Inside an outdoor switch a partition separates the cable bay from the circuit board, so that an installer sees only sockets, lamps and a reset; air must still pass, as one vent serves both spaces. With x from the centre line and z forward, it stands in a slot 1.8 wide at the back and a flared one in front, 2.1 wide at its floor, that allow 152 mm across and z = -10.5 to 28. The case takes the corners of that room: behind z = -5 it is only 150 across, and in front it ends at z = 28 for x = ±66, 26.8 for ±71 and 24.2 for ±75.8. The board's face is at z = 20 and sockets reach back from it: four cages 19.15 x 9.8 at x = -10, 15, 40 and 65, an RJ45 stack 16.4 x 24.6 at -33, a header 10.2 x 7.2 at -56 and a power jack 9 x 11 at -69.7. Eleven lamps shine at z = 22.5, three at x = -63.2, -48.5 and -43.7 and the others 7.3 to each side of every cage's centre, and a reset plunger at x = -46, z = 16 waits 0.35 behind and needs 0.25 of travel. Yearly need: 4,000.

The reset needs no button of its own: a tongue cut free in the plate bends onto the plunger. It is 3.2 wide and thinned to 1.1 between its root and the plunger. Pressing it 0.6 mm at a lever of 9.5 strains it by about 1.5 x 1.1 x 0.6 / 9.5² = 1.1%, which polycarbonate springs back from. A small raised pad shows the finger where to press.

The plate is injection moulded, 1.5 thick, so it has 0.15 a side in its rear slot and at least 0.3 in the flared front one. Socket openings have the same 0.15 all round, enough for soldered parts that stand slightly off.

Slanted slots, 1 mm wide, let air through but keep fingers and plugs out. Small windows pass the lamps' light. Everything opens in one direction, so a plain tool makes it.

CAD program (CadQuery, mm):

```python
"""Port plate. Seen from inside the case: x across, y toward the back."""

from math import atan2, degrees, dist
import cadquery as cq

BOARD_Z = 20
PLATE_T = 1.5
PLATE_FOOT = -10
PLATE_X = 75.8
PLATE = [(72.5, -PLATE_FOOT), (73.5, 4.5), (PLATE_X, 4.5), (PLATE_X, -23.5), (71, -26.3), (66, -27.6)]
PORT_PITCH = 25
PORTS = [-10 + PORT_PITCH * i for i in range(4)]
DC_X = -69.7
HEADER_X = -56
RESET_X = -46
RJ45_X = -33
DC_JACK = (9, 14.4, 11)
HEADER = (10.2, 9.2, 7.2)
RJ45 = (16.4, 27, 24.6)
LAMP_Z, LAMPS = 22.5, [(x, 2.8) for x in (-63.2, -48.5, -43.7)] + [(x + s * 7.3, 4.7) for x in PORTS for s in (-1, 1)]
TONGUE = (3.2, 13, 1.1)
TONGUE_ROOT = 6.5
RESET_Z = 16
PLUNGER = (3.5, 1.2, 2.5)
WEAVE, WEAVE_AT = 2, (-18.5, 5.3)
WEAVE_SLOTS = [(0, 0, 2, 2), (2, 0, 3, 1), (4, 0, 4, 0), (6, 0, 2, 4), (6, 2, 4, 4), (7, 3, 6, 4), (8, 4, 8, 4), (7, 1, 9, 3)]
CAGE_T = 0.25
CAGE_W = 18.65
CAGE_H = 8.8
CAGE_FLOOR = 0.75
CAGE_ROOF = CAGE_FLOOR + CAGE_H


def both(points):
    """A right half and its mirror image, as one outline."""
    return [*points, *[(-x, y) for x, y in reversed(points)]]


def tongue_hollow():
    """Thins the reset tongue from inside, so that it bends."""
    y0, y1 = PLUNGER[0] / 2 + 0.5 - RESET_Z, -TONGUE_ROOT
    return (
        cq.Workplane("XY", origin=(RESET_X, (y0 + y1) / 2, TONGUE[2]))
        .rect(TONGUE[0] + 1, y1 - y0)
        .extrude(PLATE_T + 1 - TONGUE[2])
    )


slots = [[(WEAVE_AT[0] + WEAVE * (8 * i + u), WEAVE * v - WEAVE_AT[1]) for u, v in (s[:2], s[2:])] for i in range(6) for s in WEAVE_SLOTS[:8 if i < 5 else 5]]
slots += [[(WEAVE_AT[0] + WEAVE * u, WEAVE * v - WEAVE_AT[1]) for u, v in ends] for ends in (((0, 2), (1, 3)), ((0, 4), (0, 4)))]

plate = cq.Workplane("XY").polyline(both(PLATE)).close().extrude(PLATE_T)

openings = [(DC_X, DC_JACK), (HEADER_X, HEADER), (RJ45_X, RJ45)] + [(x, (CAGE_W + 2 * CAGE_T, 0, CAGE_ROOF + CAGE_T)) for x in PORTS]
for x, (w, _, h) in openings:
    plate = plate.cut(cq.Workplane("XY", origin=(x, h / 2 - BOARD_Z, 0)).rect(w + 0.3, h + 0.3).extrude(PLATE_T))

for x, w in LAMPS:
    plate = plate.cut(
        cq.Workplane("XY", origin=(x, -LAMP_Z, 0)).rect(w, 1.4).extrude(PLATE_T).edges("|Z").fillet(0.4)
    )

reset = cq.Workplane("XY", origin=(RESET_X, -TONGUE_ROOT, 0))
plate = plate.cut(reset.center(0, -(TONGUE[1] + 1) / 2).rect(TONGUE[0] + 2, TONGUE[1] + 1).extrude(PLATE_T))
plate = plate.union(reset.center(0, -TONGUE[1] / 2).rect(TONGUE[0], TONGUE[1]).extrude(PLATE_T))

for a, b in slots:
    angle = degrees(atan2(b[1] - a[1], b[0] - a[0])) or 45
    plate = plate.cut(
        cq.Workplane("XY", origin=((a[0] + b[0]) / 2, (a[1] + b[1]) / 2, 0))
        .transformed(rotate=(0, 0, angle))
        .rect(dist(a, b) + 1, 1)
        .extrude(PLATE_T)
    )

plate = plate.union(cq.Workplane("XY", origin=(RESET_X, -RESET_Z - 1.5, 0)).rect(TONGUE[0], 4).extrude(-0.4))
plate = plate.cut(tongue_hollow())

result = plate
```
